Design a gear wheel that takes the drive from one servo pinion and hands it to another fixed in its middle. The driving pinion has 9 teeth of module 0.4, 20° pressure angle and profile shift +0.5, and runs 8.6 mm away.

The pinion in the middle enters from below with nine stub teeth, module 0.5, 20° pressure angle, profile shift +0.5, thinned by 0.02 mm, 3 mm long, 4.83 mm across the tips and 3.75 mm across the roots. The wheel must sit true on them and never slip at 0.80 N·m, its load at the rated stall torque. A 6.6 mm shaft stands 10.5 mm from the axis at the same height, so stay within 7.1 mm radius. It runs in grease. 50,000 a year, assembled by hand.

8.6 mm at module 0.4 gives 43 teeth in all, so this wheel has 34. With a shift of −0.5 to suit the pinion its tips are at 7.0 mm, just clear of the shaft.

At 0.80 N·m the teeth carry 118 N on a 3 mm face. I use 16MnCr5, turned, hobbed and case-hardened.

A plain round bore would hold by friction on nine small tooth tips. I broach the bore to the shape of the stubs instead, so the teeth lock the joint even if the press slips. Only the tips centre it, at 4.8 mm, 0.03 mm tight. The roots have 0.1 mm of clearance and the flanks a little, so they can't push the wheel off centre. A 45° mouth, 0.2 mm wider in radius than the bore, lets the stubs find their grooves under a hand press.

The part in CadQuery (millimetres):

```python
"""Third wheel."""

import math
import cadquery as cq

PRESSURE_ANGLE, SHIFT = 20, 0.5
THINNING = 0.03  # off each tooth for backlash
THIRD_WHEEL = (0.4, 34, -SHIFT)  # module, teeth, shift
THIRD_PINION = (0.5, 9, SHIFT)
FACE = 3


def tip_r(gear):
    module, count, shift = gear
    return module * (count / 2 + 1 + shift)


def root_r(gear):
    module, count, shift = gear
    return module * (count / 2 - 1.25 + shift)


THIRD_STUB = 4.8
STUB_ROOT_PLAY = 0.1  # the third wheel centres on the stubs' tips, and clears their roots and flanks
LEAD_IN = 0.2


def polar(r, angle):
    return r * math.cos(angle), r * math.sin(angle)


def teeth(gear, tip, thinning=0):
    """Outline of involute teeth, the first on +X."""
    module, count, shift = gear
    alpha = math.radians(PRESSURE_ANGLE)
    pitch_r = module * count / 2
    base, root = pitch_r * math.cos(alpha), root_r(gear)
    thickness = module * (math.pi / 2 + 2 * shift * math.tan(alpha)) - thinning

    def half(r):
        roll = math.acos(min(base / r, 1))
        return thickness / (2 * pitch_r) + math.tan(alpha) - alpha - math.tan(roll) + roll

    step = 2 * math.pi / count
    radii = [base + (tip - base) * f for f in (0, 0.15, 0.4, 0.7, 1)]
    outline = cq.Workplane("XY").moveTo(*polar(root, -half(base)))
    for k in range(count):
        at = k * step
        outline = (
            outline.lineTo(*polar(base, at - half(base)))
            .spline([polar(r, at - half(r)) for r in radii[1:]], includeCurrent=True)
            .threePointArc(polar(tip, at), polar(tip, at + half(tip)))
            .spline([polar(r, at + half(r)) for r in radii[-2::-1]], includeCurrent=True)
            .lineTo(*polar(root, at + half(base)))
            .threePointArc(polar(root, at + step / 2), polar(root, at + step - half(base)))
        )
    return outline.close()


def stub_bore():
    """The third wheel's broached bore: the pinion's stub teeth, with play at their flanks and roots."""
    core = cq.Workplane("XY").circle(root_r(THIRD_PINION) + STUB_ROOT_PLAY).extrude(FACE)
    return teeth(THIRD_PINION, THIRD_STUB / 2).extrude(FACE).union(core)


mouth = THIRD_STUB / 2 + LEAD_IN
result = (
    teeth(THIRD_WHEEL, tip_r(THIRD_WHEEL), THINNING)
    .extrude(FACE)
    .cut(stub_bore())
    .cut(cq.Workplane(obj=cq.Solid.makeCone(mouth, 0, mouth)))
)
```
